The motor magnet on our pump's shaft is a brittle ring, and at 30,000 rpm it needs something round it to keep it whole.

The magnet is NdFeB, 51 mm outside, 46 mm inside and 32 mm long, ground to h6 and bonded to the steel shaft. It has two poles, and its field must reach the stator outside. Its density is 7,500 kg/m³ and it breaks at about 80 MPa in tension. The stator's bore is 62 mm. The shaft can move 0.15 mm off centre, and at least 0.5 mm must remain then. Rings on the shaft butt against both ends of the magnet, so nothing may stand out beyond its length.

The shaft may reach 120 °C, in vacuum. During fitting the magnet can be chilled, but must not be heated above 150 °C. Quantity: 400 a year.

Left alone, the magnet would carry ρv² = 7,500 × 76² = about 43 MPa, over half its breaking stress. A shrunk ring puts it in compression first.

The ring must not be magnetic, or it would short the field between the poles. Titanium grade 5 is non-magnetic and strong, and its high resistance limits eddy currents.

It is turned from tube and ground in the bore to 50.94 mm, 0.06 mm under the magnet. That fit puts at most 0.03 / 25.5 × 114,000 = 134 MPa into the titanium. The jacket loses that fit about 140 K above room temperature, so it goes on hotter than that, over the chilled shaft and magnet.

The outside is 59.7 mm, which makes the wall 4.4 mm. It leaves 1.15 mm to the stator, or 1.0 mm with the shaft off centre. The length is the magnet's 32 mm, and 0.5 mm chamfers lead it on.

CAD program (CadQuery, mm):

```python
"""Magnet jacket."""

import cadquery as cq

EDGE = 0.5  # chamfer on turned edges
SHRINK = 0.03  # radial interference of the jacket on the magnet; both are ground
UPPER_BEARING = (60, 85, 13)
MOTOR_H = 32
TOUCH = 0.15  # play in the touchdown bearings
JOURNAL_R, MAGNET_R = UPPER_BEARING[0] / 2 - TOUCH, 25.5

result = (
    cq.Workplane("XY")
    .circle(JOURNAL_R)
    .circle(MAGNET_R - SHRINK)
    .extrude(MOTOR_H)
    .edges("%CIRCLE")
    .chamfer(EDGE)
)
```
